Three quarter-turn locks hold the doors of a vending machine: one in front, two at the rear. Each needs a tongue on its spindle that turns behind the cabinet's edge. One design should fit all three.

Distances are from the spindle's axis:

- Spindle: a 12 mm shoulder, then a 7 mm square, 2.8 long, with an M5 thread in its end. The screw's head is 9.5 mm across.
- Rear: the cabinet's edge begins at 25 mm.
- Front: the keeper reaches from 18 to 42 mm, where a wall stands.
- Both surfaces lie 0.2 mm in front of the shoulder's plane.
- A pull on the door puts about 160 N on the tongue, at the rear edge or at the front keeper.
- Indoors, dry; 600 a year.

A flat tongue fits all three, laser-cut from S235 and zinc-plated against rust.

It reaches 38 mm from the axis. That gives 13 mm behind the rear edge and 20 behind the front keeper, and stays 4 mm off the front wall. It is 18 mm wide, with 6 mm corners.

The thickness is 3 mm, just over the square's 2.8, so the screw clamps the tongue and not the spindle. The hole is 7.2 mm square.

The rear pull is the worst. 160 N acts about 20 mm beyond the screw's head and gives 120 MPa in the full width. At the hole only 10.8 mm is left, and the stress is about 180 MPa, against a yield of 235. It holds, but in an overload this piece bends early.

CAD program (CadQuery, mm):

```python
"""Lock cam."""

import cadquery as cq

HEAVY = 3

cam = (
    cq.Workplane("XY")
    .center((-9 + 38) / 2, 0)
    .rect(38 + 9, 9 + 9)
    .extrude(HEAVY)
    .edges("|Z")
    .fillet(6)
)
cam = cam.cut(cq.Workplane("XY").rect(2 * 3.6, 2 * 3.6).extrude(HEAVY))

result = cam
```
